A robot's arm weighs 171 kg empty and 221 kg loaded, and hangs on chains. Please design the counterweight on their other end. It should bring the drive's holding pull down to 1.5 kN or less, yet stay well below the empty arm's weight.

It slides inside the column on two 25 mm tubes, 110 mm to each side of its centre. Plastic bushes guide it at top and bottom: bodies 31.9 mm across and 20 mm long, each flange held by M5 screws 21 mm before and behind the tube. On top come the chain anchor, with M10 screws at (25, ±18), and two buffers with M10 studs at (55, 70) and (-55, -70); x points forward.

Free room from the centre: 143 mm forward, 160 mm back, 144 mm to each side, 300 mm in height. An inductive switch in the side wall, its face at 144 mm, must sense the weight within 8 mm. 60 a year.

To hold no more than 1.5 kN, the drive needs at least 221 - 153 = 68 kg on the other side. A plain steel block gives that in little room, and 60 a year don't pay for a casting pattern. I have it flame-cut from heavy S235 plate.

The block is 180 x 280 x 200 mm, about 76 kg after its bores. The drive then holds (221 - 76) x 9.81 = 1.42 kN, and the empty arm is still 95 kg heavier. The 280 mm width leaves 4 mm to the switch, well within its range, so the block itself trips it.

Two 32 mm bores run right through for the tubes and seat the bushes at both ends. The M5 threads are 12 mm deep, and the M10 threads for anchor and buffers 24 mm. The upright edges are rounded to 10 mm.

The part in build123d (millimetres):

```python
"""Weight block."""

import math
from build123d import *

PITCH = {3: 0.5, 4: 0.7, 5: 0.8, 6: 1, 8: 1.25, 10: 1.5, 12: 1.75, 16: 2}
TAP_DRILL = {3: 2.5, 4: 3.3, 5: 4.2, 6: 5, 8: 6.8, 10: 8.5, 12: 10.2, 16: 14}
WEIGHT_THREAD = 24
BUSH_THREAD = 12


def grid(xs, ys):
    return [(x, y) for x in xs for y in ys]


def both(size):
    return (-size, size)


WEIGHT_L, WEIGHT_W, WEIGHT_H, WEIGHT_R = 180, 280, 200, 10
FORK_CHEEK = 12
FORK_FRONT = 38
FORK_SCREWS = grid([(FORK_CHEEK + FORK_FRONT) / 2], both(18))
WEIGHT_BUFFERS = [(55, 70), (-55, -70)]
GUIDES = grid([0], both(110))
BUSH_SEAT = 32
BUSH_SCREWS = grid(both(21), [0])


def at_height(points, z):
    return [(x, y, z) for x, y in points]


def half_section(*points):
    """A sketch of (radius, z) points, to be revolved about Z."""
    with BuildSketch(Plane.XZ) as sketch:
        with BuildLine():
            Polyline(*points, close=True)
        make_face()
    return sketch.sketch


def tap_drill_depth(d, depth):
    return depth + 2 * PITCH[d]


def blind_thread(d, depth):
    """A tapped hole at each current location, ending in the drill's point."""
    r, deep = TAP_DRILL[d] / 2, tap_drill_depth(d, depth)
    with BuildPart(mode=Mode.PRIVATE) as tool:
        revolve(half_section((0, 0), (d / 2, 0), (d / 2, -depth), (r, -depth), (r, -deep), (0, -deep - r * math.tan(math.radians(20)))), Axis.Z)
    add(tool.part, mode=Mode.SUBTRACT)


def below(points, z):
    """Locations that look up from a piece's underside."""
    return [Location((x, y, z), (180, 0, 0)) for x, y in points]


BUSH_THREADS = [(x + dx, y + dy) for x, y in GUIDES for dx, dy in BUSH_SCREWS]

with BuildPart() as part:
    with BuildSketch():
        RectangleRounded(WEIGHT_L, WEIGHT_W, WEIGHT_R)
    extrude(amount=WEIGHT_H)
    with Locations(*GUIDES):
        Hole(BUSH_SEAT / 2)
    with Locations(*at_height(FORK_SCREWS + WEIGHT_BUFFERS, WEIGHT_H)):
        blind_thread(10, WEIGHT_THREAD)
    with Locations(*at_height(BUSH_THREADS, WEIGHT_H)):
        blind_thread(5, BUSH_THREAD)
    with Locations(*below(BUSH_THREADS, 0)):
        blind_thread(5, BUSH_THREAD)

result = part.part
```
